Needed: a ring that clamps the outer rings of a bearing pair into its housing, on a screw axis with 1,270 N peak thrust. Depths are measured outward from the bearing's end face.
- Outer ring: 28 mm outside, flat between 25.4 and 27.4 mm diameter.
- The 28 mm housing bore goes on to a depth of 1 mm, then opens through a bevel into a chamber 45 mm across, whose floor is at 1.5 mm.
- Four M4 screws come through the housing from the bearing's far side, on a 36 mm circle. They end at 6 mm.
- Inside it turn a 16 mm shaft collar and, from 6 mm outward, a nut 22 mm across its corners.
- The clamping force must reach the bearing, not the chamber floor.
- 500 a year, dry and indoors.

Clamping only the bearing means leaving a gap elsewhere. A spigot 2 mm long presses on the outer ring, and the 44 mm flange behind it stops 0.5 mm short of the chamber floor. The spigot is 27.95 mm across, so the end of the housing bore centres it.

The 24 mm bore clears the collar and the nut and leaves nearly the whole flat of the outer ring covered.

The screws come from the other side, so the threads are in this piece. The flange is 4 mm thick, which brings its back level with the screw ends and gives M4 one diameter of thread. In aluminium that would be short; in C45 steel it is ample for 1,270 / 4 = 318 N of thrust on each screw plus the clamping.

Spigot, face and bore are turned in one chucking, so the pressing face is square. The four threads follow in a drill jig, then the ring is blackened.

The part in build123d (millimetres):

```python
"""Retainer. Its spigot, at z = 0, presses the outer rings against the housing's shoulder."""

import math
from build123d import *

MOUTH = 0.3  # bevel on the spigot's edge
LEAD_IN = 0.5  # bevel on the flange's rim, on the spigot's side
FIXED_BEARING = (12, 28, 8)  # 7001A, a matched pair, back to back; the lock nut closes the inner rings' gap, which sets the preload
SHOULDER_D = 24
RETAINER_D, RETAINER_T, RETAINER_SPIGOT, RETAINER_PLAY, RETAINER_PCD = 44, 4, 2, 0.05, 36
RETAINER_HOLES = [(RETAINER_PCD / 2 * math.cos(math.radians(a)), RETAINER_PCD / 2 * math.sin(math.radians(a))) for a in (45, 135, 225, 315)]


def turned(*outline):
    """A solid of revolution about z, from its (radius, z) outline."""
    with BuildPart() as solid:
        with BuildSketch(Plane.XZ):
            Polygon(*outline, align=None)
        revolve(axis=Axis.Z)
    return solid.part


def on_top(z, points, way=(0, 0, 0)):
    return [Location((x, y, z), way) for x, y in points]


bore, spigot, rim, top = SHOULDER_D / 2, (FIXED_BEARING[1] - RETAINER_PLAY) / 2, RETAINER_D / 2, RETAINER_SPIGOT + RETAINER_T
with BuildPart() as retainer:
    add(turned((bore, 0), (spigot - MOUTH, 0), (spigot, MOUTH), (spigot, RETAINER_SPIGOT), (rim - LEAD_IN, RETAINER_SPIGOT), (rim, RETAINER_SPIGOT + LEAD_IN),
               (rim, top), (bore, top)))
    with Locations(*on_top(top, RETAINER_HOLES)):
        Hole(4 / 2)

result = retainer.part
```
